Design the fixed fin of a 7 kg drone. It joins boom, tailplane, rudder and tail skid. x runs aft from the nose, z up from the landing pad's sole.

- Boom: 22 mm carbon tube on z 76, ending at x 1,490 with a level slot across it, 3.1 mm high and 10 mm long.
- Tailplane: seat at z 302; M4 screws at x 1,495 and 1,545, 3 mm dowel at 1,520. The elevator turns 20° each way about x 1,556, z 308.5, and reaches 56 mm aft.
- Rudder: from z 97 up; 1.5 mm wire at x 1,582; hinge stations at z 112, 178 and 268.
- Servo plate, right side: x 1,476 to 1,546, z 108 to 220; its inner face is 9.6 mm from the fin's middle, and its four 2.2 mm tapping screws are 4 mm in from its edges.
- Radio aerial inside: 4 × 160 mm.
- Skid: 1.9 mm steel leaf under the boom from x 1,374, 8 mm wide in front and 30 mm at x 1,431; top face at z 61.5; an M3 screw from below at x 1,378 keeps it from sliding out; 400 N upward at x 1,490.

60 a year.

So many seats in one thin body suit powder printing. PA12 also lets the aerial work inside the leading edge. The skin is 0.85 mm on 1 mm ribs; the section is 20 mm thick low down and 14.5 mm at the top.

A sleeve takes 120 mm of boom. Two ridges in it enter the boom's slot and set the fin upright.

The skid's leaf lies in a fairing under the sleeve and rocks on a ridge at x 1,431, while its nose bears down on a lip. The lip takes 400 × 59 / 48 = 490 N and the ridge 890 N. On 30 × 4 mm of ridge that is 7.4 MPa.

The top falls aft to z 289 at the rudder's gap, so that the lowered elevator clears it; the rudder's top carries the slope on. A recess at z 294 leaves room for a separate saddle under the tailplane.

The middle hinge station has 0.4 mm of end play each way and locates the rudder; the others float by 2.5 mm each way, since prints differ in length. The servo opening has a land round it, 9.6 mm from the fin's middle. Low in front the fin is thicker than that: its skin would stand up to 0.2 mm proud and hold the plate off. So it is cut flush with the land there, which leaves 0.6 mm of skin. The cut runs 0.3 mm past the plate's edges, so that they don't catch on the step.

The part in CadQuery (millimetres):

```python
"""Fin."""

import math
import cadquery as cq

POD_WALL = 1.2
BOOM_Z = 76
WING_WALL, WING_RIB, EDGE_T = 0.85, 1, 1
WIRE_D, KNUCKLE_L, HINGE_GAP = 1.5, 8, 1.1
END_PLAY, END_FLOAT, HINGE_REACH = 0.4, 2.5, 14  # one station locates each surface and the others float, since prints differ in length; half the length of the boss behind a station
LOCATING = {"aileron": 1, "rudder": 1, "elevator": 3, "door": 0}  # which station that is: the one by the horn
BOOM_D, BOOM_BORE, BOOM_END = 22, 20, 1490
BOOM_KEY, BOOM_KEY_L = 3, 10  # a slot across each end of the boom sets the tail level with the wing
DIPOLE, DIPOLE_X, DIPOLE_RIB = (4, 160), 1482, 150  # the command aerial, inside the fin's leading edge
SLEEVE = [(1370, 11.95), (1386, 12.6), (1590, 12.6), (1616, 11), (1623, 8.5), (1625, 4)]  # x, radius
FIN = [(80, 1401, 1626, 20), (310, 1473, 1615, 14.5)]  # z, leading edge, trailing edge, thickness
FIN_TOP, SADDLE_Z, SADDLE_X, FIN_HEEL = 302, 294, (1506, 1554), (1620, 282.5)
FIN_FILLET = [(85, 1371), (89, 1384), (93, 1393), (99, 1401), (107, 1407), (119, 1414.5)]  # z, x
RUDDER_X = 1582
RUDDER_Z = 97
RUDDER_HINGES = (112, 178, 268)
FIN_PLATE, FIN_PLATE_Y = (1476, 1546, 108, 220), 9.6  # x and z of the servo plate
FIN_PLATE_SCREWS = [(x, z) for x in (FIN_PLATE[0] + 4, FIN_PLATE[1] - 4) for z in (FIN_PLATE[2] + 4, FIN_PLATE[3] - 4)]
TAIL_SCREWS = (1495, 1545)
TAIL_DOWEL_X = 1520
SKID_Z = 61.5
SKID_T = 1.9
SKID_X = 1374
SKID_SCREW_X, SKID_LIP_X, SKID_RIDGE_X, SKID_RIDGE, SKID_BOW = 1378, 1383, 1431, 3, 2.5
SKID_NOSE = 8
SKID_W = 30
X, Y, Z = cq.Vector(1, 0, 0), cq.Vector(0, 1, 0), cq.Vector(0, 0, 1)


def block(x0, x1, y0, y1, z0, z1, r=0, about="|Z"):
    """A box between those faces, its edges along one axis rounded."""
    (x0, x1), (y0, y1), (z0, z1) = sorted((x0, x1)), sorted((y0, y1)), sorted((z0, z1))
    box = cq.Workplane("XY", origin=(x0, y0, z0)).box(x1 - x0, y1 - y0, z1 - z0, centered=False)
    return box.edges(about).fillet(r).val() if r else box.val()


def peg(start, way, d, length):
    return cq.Solid.makeCylinder(d / 2, length, cq.Vector(start), way)


def group(shapes):
    """Several shapes on one stack, to be joined or cut together."""
    return cq.Workplane("XY").newObject(shapes)


def side_prism(points):
    """An outline of (x, z) points, extruded right across the fin."""
    return cq.Workplane("XZ", origin=(0, 30, 0)).polyline(points).close().extrude(60)


def both_sides(half):
    """The outline of which these points are the right half."""
    return [*half, *((a, -b) for a, b in half[::-1])]


def oval(angle, fullness):
    """A point of the unit oval: fullness 2 is a circle, 4 nearly a square."""
    c, s = math.cos(angle), math.sin(angle)
    size = (abs(c) ** fullness + abs(s) ** fullness) ** (1 / fullness)
    return c / size, s / size


def aerofoil(upper, lower, place, wall=0.0, last=None):
    """The outline through two rows of (along, height) points; with a wall, the room inside it as far as that last point."""
    points = [*upper[::-1], *lower[1:]]
    ticks = [math.copysign(math.sqrt(u - upper[0][0]), k - len(upper) + 1) for k, (u, v) in enumerate(points)]
    ticks = [t / ticks[-1] for t in ticks]
    if wall:
        inner = []
        for k in range(1, len(points) - 1):
            a, b = ticks[k] - ticks[k - 1], ticks[k + 1] - ticks[k]
            du, dv = ((points[k + 1][i] - points[k][i]) * a / b + (points[k][i] - points[k - 1][i]) * b / a for i in (0, 1))
            inner.append((points[k][0] - wall * dv / math.hypot(du, dv), points[k][1] + wall * du / math.hypot(du, dv)))
        drop = len(upper) - 2 - last
        points, ticks = inner[drop:len(inner) - drop], ticks[1 + drop:len(ticks) - 1 - drop]
    spots = [cq.Vector(place(u, v)) for u, v in points]
    return cq.Wire.assembleEdges([cq.Edge.makeSpline(spots, parameters=ticks), cq.Edge.makeLine(spots[-1], spots[0])])


def tail_section(front, back, thick, place, wall=0.0, last=9):
    """A symmetric NACA four-digit section with a blunt edge."""
    shares = [(1 - math.cos(k * math.pi / 12)) / 2 for k in range(13)]
    half = lambda f: 5 * thick * (0.2969 * math.sqrt(f) - 0.126 * f - 0.3516 * f ** 2 + 0.2843 * f ** 3 - 0.1036 * f ** 4) + EDGE_T * f / 2
    return aerofoil(*([(front + f * (back - front), side * half(f)) for f in shares] for side in (1, -1)), place, wall, last)


def knuckles(at, way, stations, locating, r, moving):
    """For one leaf of a hinge: its own knuckles, and the notches that clear those of the other leaf, with the wire's hole."""
    sides = [(s, 1 if k % 2 == moving else -1, END_PLAY if k == locating else END_FLOAT) for k, s in enumerate(stations)]
    own = [peg(at + way * (s + side * play / 2), way * side, 2 * r, KNUCKLE_L) for s, side, play in sides]
    notches = [peg(at + way * (s + side * play / 2), way * -side, 2 * r + 0.8, KNUCKLE_L + 2 * play) for s, side, play in sides]
    return own, notches + [peg(at + way * (stations[0] - HINGE_REACH - 1), way, WIRE_D + 0.3, stations[-1] - stations[0] + 2 * HINGE_REACH + 2)]


RUDDER_AXIS = cq.Vector(RUDDER_X, 0, 0)
DIPOLE_TOP, DIPOLE_WAY = cq.Vector(DIPOLE_X, 0, FIN_TOP - 2), cq.Vector(FIN[0][1] - FIN[1][1], 0, FIN[0][0] - FIN[1][0]).normalized()


def fin_loft(wall=0.0):
    sections = [tail_section(front, back, thick, lambda x, y: (x, y, z), wall, 10) for z, front, back, thick in FIN]
    return cq.Workplane(obj=cq.Solid.makeLoft(sections, True))


def under_fin_top(down=0.0):
    """All that lies under the fin's top, which falls aft so that the elevator clears it."""
    return side_prism([(1300, 0), (1300, FIN_TOP - down), (SADDLE_X[0] - down, FIN_TOP - down), (SADDLE_X[0] - down, SADDLE_Z - down), (SADDLE_X[1], SADDLE_Z - down), (FIN_HEEL[0], FIN_HEEL[1] - down), (1650, FIN_HEEL[1] - down), (1650, 0)])


def sleeve(rows):
    return (
        cq.Workplane("XY")
        .polyline([(rows[0][0], 0), *rows, (rows[-1][0], 0)])
        .close()
        .revolve(360, (0, 0, 0), (1, 0, 0))
        .rotate((0, 0, 0), (1, 0, 0), 160)
        .translate((0, 0, BOOM_Z))
    )


def skid_fairing():
    """Its body, and the room in it. The leaf's nose bears down on the lip, its middle bows into the hollow, and the ridge takes its push."""
    under, roof, end, side = SKID_Z - SKID_T, SKID_Z + 1.5, SKID_RIDGE_X + SKID_RIDGE + 1, 0.5 + POD_WALL
    nose, wide, sole, hollow = SKID_NOSE / 2, SKID_W / 2, under - 5, under - SKID_BOW
    rows = [(SKID_X - 3, 2, roof - 3), (SKID_X, nose + side + 0.6, sole), (SKID_LIP_X, nose + side + 0.6, sole), (SKID_LIP_X + 12, nose + side + 3.2, hollow - POD_WALL), (SKID_RIDGE_X - 2, wide + side, hollow - POD_WALL), (end, wide + side, under - 2)]
    body = cq.Solid.makeLoft([cq.Wire.makePolygon([(x, y, z) for z, y in both_sides([(low, half - 1), (low + 1, half), (roof + 1, half), (BOOM_Z - 5, min(half, 10.5))])], close=True) for x, half, low in rows], True)
    plan = [(SKID_X - 0.5, nose + 0.3), (SKID_LIP_X, nose + 0.3), (SKID_RIDGE_X - 1, wide + 0.5), (end + 1, wide + 0.5)]
    height = [(SKID_X - 1, under), (SKID_LIP_X, under), (SKID_LIP_X + 5, hollow), (SKID_RIDGE_X - 6, hollow), (SKID_RIDGE_X, under - 0.2), (end + 1, under - 0.2),
              (end + 1, SKID_Z + 1.5), (SKID_RIDGE_X + 1, SKID_Z), (SKID_RIDGE_X - SKID_RIDGE, SKID_Z), (SKID_RIDGE_X - SKID_RIDGE - 4, roof), (SKID_X - 1, roof)]
    room = cq.Workplane("XY").polyline(both_sides(plan)).close().extrude(99).intersect(side_prism(height))
    return body, room.union(peg((SKID_SCREW_X, 0, sole - 1), Z, 4, under - sole + 2))


x0, x1, z0, z1 = FIN_PLATE
root = cq.Solid.makeLoft([
    cq.Wire.assembleEdges([cq.Edge.makeSpline(
        [cq.Vector((x + 1432 + u * (1432 - x)) / 2, v * (4.6 - 0.04 * (z - 85)), z) for u, v in (oval(k * math.pi / 6, 2) for k in range(12))],
        periodic=True, parameters=list(range(13)))])
    for z, x in FIN_FILLET], True)
ribs = [block(1300, 1700, -20, 20, z, z + WING_RIB).cut(*[block(a, b, -half, half, 0, 400, half - 0.5) for a, b, half in ((x + 22, x + 60, 4.5), (x + 66, 1556, 3.5))]) for z, x in ((104, 1412), (228, 1447))]
ribs += [block(RUDDER_X - HINGE_GAP - WING_WALL, 1700, -20, 20, 0, 400), block(1462, 1463, -20, 20, 0, 228).cut(*[peg((1400, 0, z), X, 9, 99) for z in (97, 130, 165, 200)]), peg((1300, 0, BOOM_Z), X, BOOM_D + 2.6, BOOM_END - 1298)]
ribs += [block(RUDDER_X - 4, 1700, -20, 20, z - HINGE_REACH, z + HINGE_REACH) for z in RUDDER_HINGES] + [block(x - 4.5, x + 4.5, -20, 20, z, 400) for x, z in ((TAIL_SCREWS[0], FIN_TOP - 9), (TAIL_DOWEL_X, SADDLE_Z - 7), (TAIL_SCREWS[1], SADDLE_Z - 9))]
ribs += [peg((x, 2.5, z), Y, 5.6, 10) for x, z in FIN_PLATE_SCREWS] + [peg(DIPOLE_TOP - DIPOLE_WAY * 4, DIPOLE_WAY, DIPOLE[0] + 3, 14), block(1300, 1441, -20, 20, DIPOLE_RIB, DIPOLE_RIB + WING_RIB)]
socket = peg((1300, 0, BOOM_Z), X, BOOM_D + 0.2, BOOM_END - 1300).cut(
    *[block(BOOM_END - BOOM_KEY_L + 0.5, 1700, side * (BOOM_BORE / 2 - 0.4), side * BOOM_D, BOOM_Z - BOOM_KEY / 2, BOOM_Z + BOOM_KEY / 2) for side in (-1, 1)])
land = block(x0, x1, 2, FIN_PLATE_Y + 1, z0, z1, 4, "|Y")
plate_room = block(x0 - 0.3, x1 + 0.3, FIN_PLATE_Y, 20, z0 - 0.3, z1 + 0.3, 4.3, "|Y")  # it cuts land and skin to one flat face, with play round the servo plate
hollow = sleeve([(BOOM_END + 1, 10), (BOOM_END + 4, 11.6), (1590, 11.6), (1615, 10), (1621, 7.8)])
own, notches = knuckles(RUDDER_AXIS, Z, RUDDER_HINGES, LOCATING["rudder"], 2.2, 0)
fairing, skid_room = skid_fairing()
fin = (
    fin_loft()
    .intersect(under_fin_top())
    .cut(block(RUDDER_X - HINGE_GAP, 1700, -20, 20, RUDDER_Z - 0.8, 400))
    .union(sleeve(SLEEVE))
    .union(root)
    .union(group([land, fairing]))
    .cut(plate_room)
    .cut(fin_loft(WING_WALL).intersect(under_fin_top(1.2)).cut(group(ribs)))
    .cut(hollow)
    .union(group(own))
    .cut(group(notches + [socket, peg(DIPOLE_TOP - DIPOLE_WAY * 5, DIPOLE_WAY, DIPOLE[0] + 0.3, DIPOLE[1] + 6), block(x0 + 6.5, x1 - 6.5, 0, 20, z0 + 6.5, z1 - 6.5, 3, "|Y")]))
    .cut(peg((BOOM_END - 1, 0, BOOM_Z), X, BOOM_BORE - 1, 6))
    .cut(group([peg((x, 2, z), Y, 1.8, 11) for x, z in FIN_PLATE_SCREWS]))
    .cut(skid_room)
    .cut(group([peg((TAIL_SCREWS[0], 0, FIN_TOP), Z * -1, 5, 8), peg((TAIL_SCREWS[1], 0, SADDLE_Z), Z * -1, 5, 8), peg((TAIL_DOWEL_X, 0, SADDLE_Z), Z * -1, 3.1, 5)]))
)

result = fin
```
